Connects a toy robot's forearm to the fork of its upper arm. One piece must serve both arms.

Datum: the pivot's axis and the link's mid-plane; x along the forearm.

- Pivot: a tapering post, 6.0 to 5.8 mm across here. Fork gap: 7.2 mm.
- Two O-rings, 5.5 bore and 2 cord, must grip the pivot so that the forearm stays where it is put.
- Travel is 0 to 90°. The upper arm's underside, 5 mm above the pivot, is the stop at both ends. A hollow in it, of 8.35 mm radius about the pivot's axis and at least 7.5 mm wide, leaves room for a hub; the wires come through its roof.
- Forearm: an end wall at x 10.4 with an opening 10.2 × 7.1, and a rib at x 36 to 37.2 with a notch as wide, 3.55 deep from the mid-plane. At x 27 a 5.2 mm post ends 0.8 mm from the mid-plane and takes a 2.6 mm screw. It comes from opposite faces in the two arms.
- Two wires of 0.8 mm pass from upper arm to forearm.
- A child can force the stops with 1.75 N m.

The link rubs on the pivot and is wrenched against its stops, so it is moulded in acetal, which slides well and is tough.

It is 7 mm thick, with a hub of 8 mm radius. Each face has a pocket 8.9 mm across and 2.6 deep for an O-ring. On the 5.9 mm pivot this leaves 1.5 mm for a 2 mm cord, a squeeze of a quarter. The 1.8 mm land between the pockets takes the bearing load, so the rings only brake.

The stem is 10 mm wide. Its side meets the upper arm at 90°, and a heel behind the hub meets it when the arm is straight. With the wire groove taken off, 1.75 N m gives 1,750 × 5/572 = 15 MPa.

At x 27 a web 1.6 mm thick lies between two equal pockets, so the forearm's post fits from either face. The tail runs on through the rib's notch, which takes the elbow's bending off the screw. The wires go round the hub and along a groove 3.2 mm wide. Bevels of 0.4 mm lead the link into the fork.

The part in CadQuery (millimetres):

```python
"""Elbow link. Its stem and heel are the elbow's stops, an O-ring lies sunk in each face of its hub, and a groove takes the hand's wires. Either face fits the forearm's post. x along the forearm, y toward its upper side."""

import math
import cadquery as cq

DRAFT = 1
RIB_DRAFT = 0.75
SCREW = (2.6, 8)
SCREW_HOLE = 2.9
LINK_HALF = 3.5
LINK_R = 8
LINK_BEVEL = 0.4
STEM_HALF = 5
PIVOT_D = 6
LINK_SCREW, LINK_WEB, LINK_RIB = 27, 1.6, 36  # where the link is screwed into the forearm, and where its tail bears
RING_POCKET = (8.9, 2.6)


def tan(degrees):
    return math.tan(math.radians(degrees))


def outline(corners, z, inset=0):
    """The closed wire of a counterclockwise polygon at height z, moved inward by inset."""
    spots = [cq.Vector(x, y, z) for x, y in corners]
    tips = []
    for before, spot, after in zip(spots[-1:] + spots[:-1], spots, spots[1:] + spots[:1]):
        come, go = (spot - before).normalized(), (after - spot).normalized()
        tips.append(spot + cq.Vector(0, 0, 1).cross(come + go) * (inset / (1 + come.dot(go))))
    return cq.Wire.makePolygon(tips, close=True)


def peg(x, start, end, d, draft):
    """A round of diameter d at height start, drawn to end; it narrows on the way by the draft."""
    length = abs(end - start)
    return cq.Solid.makeCone(
        d / 2, d / 2 - length * tan(draft), length, cq.Vector(x, 0, start), cq.Vector(0, 0, math.copysign(1, end - start))
    )


(pocket, depth), top, floor, edge = RING_POCKET, LINK_HALF + 1, -0.5, LINK_HALF - LINK_BEVEL
lean = 2 * edge * tan(DRAFT)
layers = ((-LINK_HALF, LINK_BEVEL), (-edge, 0), (edge, lean), (LINK_HALF, lean + LINK_BEVEL))  # bevels lead it into the fork


def groove(x0, x1, width):
    """A straight groove along x that widens from the floor to the top by the draft."""
    flare = 2 * (top - floor) * tan(DRAFT)
    return (
        cq.Workplane("XY", origin=((x0 + x1) / 2, 0, floor))
        .rect(x1 - x0, width)
        .workplane(offset=top - floor)
        .rect(x1 - x0 + flare, width + flare)
        .loft(ruled=True)
    )


room = (
    cq.Workplane(obj=peg(0, floor, top, 2 * LINK_R - 2.8, -DRAFT))
    .union(groove(0, 12, 2.8).rotate((0, 0, 0), (0, 0, 1), 135))
    .union(groove(0, LINK_SCREW - 4.5, 3.2))
    .union(groove(LINK_SCREW + 4.5, LINK_RIB + 1, 3.2))
    .cut(peg(0, -1, top, pocket + 2, DRAFT))
)

hub = (
    cq.Workplane("XZ")
    .polyline([(0, -LINK_HALF), *((LINK_R - inset, z) for z, inset in layers), (0, LINK_HALF)])
    .close()
    .revolve(360, (0, 0, 0), (0, 1, 0))
)

side = ((0, STEM_HALF), (LINK_SCREW - 8, STEM_HALF), (LINK_SCREW - 3, STEM_HALF + 1.4), (LINK_SCREW + 3, STEM_HALF + 1.4), (LINK_RIB - 1, STEM_HALF), (LINK_RIB + 3, STEM_HALF))
around = [(x, -y) for x, y in side] + list(side[::-1])
stem = cq.Solid.makeLoft([outline(around, z, inset) for z, inset in layers], True)

heel_corners = [(-STEM_HALF, 0), (-STEM_HALF, -LINK_R - 0.4), (0, -LINK_R + 0.3), (0, 0)]
heel_wires = []
for z, inset in layers:
    wire = outline(heel_corners, z, inset)
    tip = min(wire.Vertices(), key=lambda v: v.Y)
    heel_wires.append(wire.fillet2D(0.8 - inset, [tip]))
heel = cq.Solid.makeLoft(heel_wires, True)

part = (
    hub.union(cq.Workplane(obj=stem))
    .union(cq.Workplane(obj=heel))
    .cut(room)
    .cut(peg(0, -LINK_HALF, LINK_HALF, PIVOT_D + 0.3, RIB_DRAFT))
    .cut(cq.Workplane("XY", origin=(LINK_SCREW, 0, 0)).circle(SCREW_HOLE / 2).extrude(1, both=True))
)
for way in (1, -1):
    ring = (
        cq.Workplane("XY", origin=(0, 0, way * (LINK_HALF - depth)))
        .circle(pocket / 2)
        .extrude(way * (top - LINK_HALF + depth))
    )
    part = part.cut(ring).cut(peg(LINK_SCREW, way * LINK_WEB / 2, way * top, 2 * SCREW[0] + 0.2, -DRAFT))

result = part
```
